- Holds a roller under the head of a floor rail, so that a stacker crane can't lift off when it stops hard.
- Hangs from a 12 mm steel plate. Datum: the plate's underside and the rail's centre line.
- The rail's head reaches 42.5 mm to each side; its underside is 17 mm below the plate.
- Bought roller, 80 mm in diameter and 25 mm wide, axis 57 mm below the plate. Its ring starts 6 mm from its seat and must run under the head. Its stud has an eccentric collar, 24 mm in diameter and 18 mm long, and an M20 nut behind.
- Load: 1 kN rolling; 9.5 kN once, downward, in a crash.
- Floor anchors rise to 98 mm below the plate. A steering roller passes 45 mm from the hook's middle along the rail.
- 160 a year.

A plain block does this without a weld or a bend. I saw it from 60 x 25 mm flat bar and face it to 78 mm, which leaves 20 mm above the anchors, and 10 mm under the heads of its screws. The 25 mm thickness swallows the 18 mm collar and still gives the nut a face to pull on. The eye is reamed to 24 mm, so the collar can turn to set the roller just under the rail's head.

Two M10 screws run up through the whole height, 42 mm apart, one on each side of the eye. With the block's inner face 46 mm from the centre line, the roller's load acts 43.5 mm from the outer edge and the screws only 12.5 mm. The crash load therefore puts 9.5 x 43.5 / 12.5 = 33 kN on the pair, or 16.5 kN each, which M10 screws of class 8.8 hold. S235 is ample for the block itself.

The part in FreeCAD (millimetres):

```python
"""Rail hook. y = 0 is the plate's underside, with y upward; z = 0 is the hook's inner face,
46 mm from the rail's centre line, with z pointing away from the rail."""

import FreeCAD as App
import Part
from FreeCAD import Vector

BACK, UP = Vector(0, 1, 0), Vector(0, 0, 1)

COUNTER_ROLLER_D = 80
COUNTER_ROLLER_COLLAR_D = 24
RAIL_TOP = 140
RAIL_HEAD_T = 14
BEAM_H = 160
BEAM_Z = 235
BEAM_BOTTOM = BEAM_Z - BEAM_H / 2
ROLLER_PLATE_T = 12
ROLLER_PLATE_Z = BEAM_BOTTOM - ROLLER_PLATE_T
HOOK_T = 25
HOOK_W = 60
HOOK_H = 78
HOOK_GAP = 0.1
HOOK_EYE = RAIL_TOP - RAIL_HEAD_T - HOOK_GAP - COUNTER_ROLLER_D / 2 - ROLLER_PLATE_Z
HOOK_BOLT_CLEARANCE = 11
HOOK_BOLT_XS = (-21, 21)

hook = Part.makeBox(HOOK_W, HOOK_H, HOOK_T, Vector(-HOOK_W / 2, -HOOK_H, 0))
holes = [Part.makeCylinder(COUNTER_ROLLER_COLLAR_D / 2, HOOK_T, Vector(0, HOOK_EYE, 0), UP)]
for x in HOOK_BOLT_XS:
    holes.append(Part.makeCylinder(HOOK_BOLT_CLEARANCE / 2, HOOK_H, Vector(x, -HOOK_H, HOOK_T / 2), BACK))
hook = hook.cut(holes)

result = hook
Part.show(result)
```
